A pool robot's front brush is driven from a ring gear in the wheel beside it. This is the last gear of that train, and also the brush axle's bearing on that side.

Distances outward from the robot's middle, on the axle:
- Axle: hexagon, 8 mm across flats, up to 108 mm; from there a 7.5 mm journal for the wheel.
- Chassis bush: HDPE, from 93 to 104.5 mm; its bore widens outward from 14.0 to 14.2 mm.
- Mating idler: 13 teeth, module 1.25, 25 degree pressure angle, 25.6 mm from the axle; teeth from 105 to 120 mm, thinning inward by 0.6 degrees.
- The wheel's hub, 15.5 mm across, reaches in to 109.3 mm; its bush collar to 108.3 mm.
- The brush must turn 60/28 times as fast as the wheel, whose ring has 60 teeth.
- Torque: 3.4 N m with the brush jammed; 65 rpm normally.
- Wet, sandy, no grease. 60,000 a year.

The speed ratio fixes 28 teeth. What is left is fitting a gear, a bearing and the wheel's hub into the same few millimetres.

The teeth run from 105 to 120 mm, but the wheel's hub reaches in to 109.3 mm. So the gear is a cup: a 2.5 mm web at its inner end and a recess 27 mm across that the wheel's hub enters. The gear's own hub ends at 108 mm, 0.3 mm short of the collar.

Inward, that hub is a 14 mm journal in the bush, and its hexagon bore drives the axle. Acetal runs there without grease.

With the brush jammed, the teeth see 3.4 / 0.0175 = 194 N, or about 25 MPa at the root over 15 mm of width. The roots are rounded by 0.3 modules. The teeth thin outward and the idler's thin inward, so both can be moulded and still meet along their length.

The part in FreeCAD (millimetres):

```python
"""Brush pinion."""

import math
import FreeCAD as App
import Part
from FreeCAD import Vector

WALL = 2.5
DRAFT = 0.6
SLOPE = math.tan(math.radians(DRAFT))
ROOT_R = 0.7
HUB_IN = 109.3
COLLAR_T = 1
WHEEL_PLAY = 0.3
PRESSURE_ANGLE, TOOTH_ROOT = 25, 0.3  # the radius at the root is in modules
BRUSH_MODULE = 1.25
SUN_TEETH = 28
GEAR_IN, GEAR_OUT = 105, 120
HEX_AF = 8
HEX_PLAY = 0.1
NAVE_IN, NAVE_WAIST, NAVE_D = 92.5, 106, 14  # the pinions' hubs, which run in the bushes
AXLE_SHOULDER = HUB_IN - COLLAR_T - WHEEL_PLAY


def polar(radius, angle):
    return radius * math.cos(math.radians(angle)), radius * math.sin(math.radians(angle))


def peg(d, z0, z1, draft):
    """A boss, pin or hole of diameter d at z0 that narrows by its draft on the way to z1."""
    long = abs(z1 - z0)
    way = Vector(0, 0, 1 if z1 > z0 else -1)
    return Part.makeCone(d / 2, d / 2 - long * math.tan(math.radians(draft)), long, Vector(0, 0, z0), way)


def rings(part, z):
    """The large circular edges at height z."""
    return [e for e in part.Edges if abs(e.CenterOfMass.z - z) < 0.001 and e.Length > NAVE_D]


def hexagon(flats, z0, z1, waist):
    """A hexagon from z0 to z1. It has its size at the waist, and widens from there by its draft."""
    def outline(z):
        wide = flats + 2 * abs(z - waist) * SLOPE
        points = [Vector(*polar(wide / math.sqrt(3), 60 * k), z) for k in range(6)]
        return Part.makePolygon(points + points[:1])
    return Part.makeLoft([outline(z) for z in (z0, waist, z1)], True, True)


def cog(count, flank_points, z):
    """A toothed outline. flank_points: three (radius, half angle) from root to tip, which lie on an arc."""
    edges = []
    for k in range(count):
        spot = lambda r, a: Vector(*polar(r, k * 360 / count + a), z)
        rising, falling = [spot(r, -a) for r, a in flank_points], [spot(r, a) for r, a in reversed(flank_points)]
        root, angle = flank_points[0]
        edges.append(Part.Arc(*rising).toShape())
        edges.append(Part.LineSegment(rising[-1], falling[0]).toShape())
        edges.append(Part.Arc(*falling).toShape())
        edges.append(Part.Arc(falling[-1], spot(root, 180 / count), spot(root, 360 / count - angle)).toShape())
    return Part.Wire(edges)


def gear_outline(module, teeth, z, grow, addendum=1.0, dedendum=1.25):
    """Involute teeth, the first on +x, each flank moved out by grow."""
    pitch, pressure = module * teeth / 2, math.radians(PRESSURE_ANGLE)
    base, root, tip = pitch * math.cos(pressure), pitch - dedendum * module + grow, pitch + addendum * module + grow
    involute = lambda a: math.tan(a) - a
    half = lambda r: math.degrees(math.pi / 2 / teeth + grow / base + involute(pressure) - involute(math.acos(min(base / r, 1))))
    return cog(teeth, [(r, half(r)) for r in (root, (root + tip) / 2, tip)], z)


def drafted_teeth(module, teeth):
    """The long teeth inside a wheel. They thin outward, as the gaps of its ring gear do."""
    lean = (GEAR_OUT - GEAR_IN) * SLOPE
    return Part.makeLoft([gear_outline(module, teeth, GEAR_IN, -0.01), gear_outline(module, teeth, GEAR_OUT, -0.01 - lean)], True, True)


def turned(*outline):
    """A body of revolution about z from its (radius, z) outline."""
    points = [Vector(r, 0, z) for r, z in outline]
    return Part.Face(Part.makePolygon(points + points[:1])).revolve(Vector(0, 0, 0), Vector(0, 0, 1), 360)


def lead_in(d, z, way):
    """The chamfer at the mouth of a bore of diameter d; way is the direction into the bore."""
    return peg(d + 1.2, z - 0.1 * way, z + 0.9 * way, draft=45)


def nave_radius(z):
    return NAVE_D / 2 - abs(z - NAVE_WAIST) * SLOPE


def nave(end):
    """The hub on which a pinion runs in its bush."""
    return turned((0, NAVE_IN), (nave_radius(NAVE_IN) - 0.3, NAVE_IN), *((nave_radius(z), z) for z in (NAVE_IN + 0.3, NAVE_WAIST, end)), (0, end))


def hex_bore(z0, z1, waist):
    return [hexagon(HEX_AF + HEX_PLAY, z0 - 1, z1 + 1, waist), lead_in(HEX_AF + 0.6, z0, 1), lead_in(HEX_AF + 0.6, z1, -1)]


def make_brush_pinion():
    rim = BRUSH_MODULE * (SUN_TEETH / 2 - 1.25) - 2.2
    gear = drafted_teeth(BRUSH_MODULE, SUN_TEETH)
    # the long edges at the roots of the teeth lie inside the pitch circle
    roots = [e for e in gear.Edges if e.BoundBox.ZLength > 1
             and math.hypot(e.CenterOfMass.x, e.CenterOfMass.y) < BRUSH_MODULE * SUN_TEETH / 2]
    gear = gear.makeFillet(TOOTH_ROOT * BRUSH_MODULE, roots)
    gear = gear.cut(peg(2 * rim, GEAR_OUT + 0.1, GEAR_IN + WALL, draft=1))
    gear = gear.makeFillet(WALL / 2, rings(gear, GEAR_IN + WALL))
    gear = gear.fuse(nave(AXLE_SHOULDER))
    gear = gear.makeFillet(ROOT_R, rings(gear, GEAR_IN))
    return gear.cut(hex_bore(NAVE_IN, AXLE_SHOULDER, NAVE_WAIST))


result = make_brush_pinion()
Part.show(result)
```
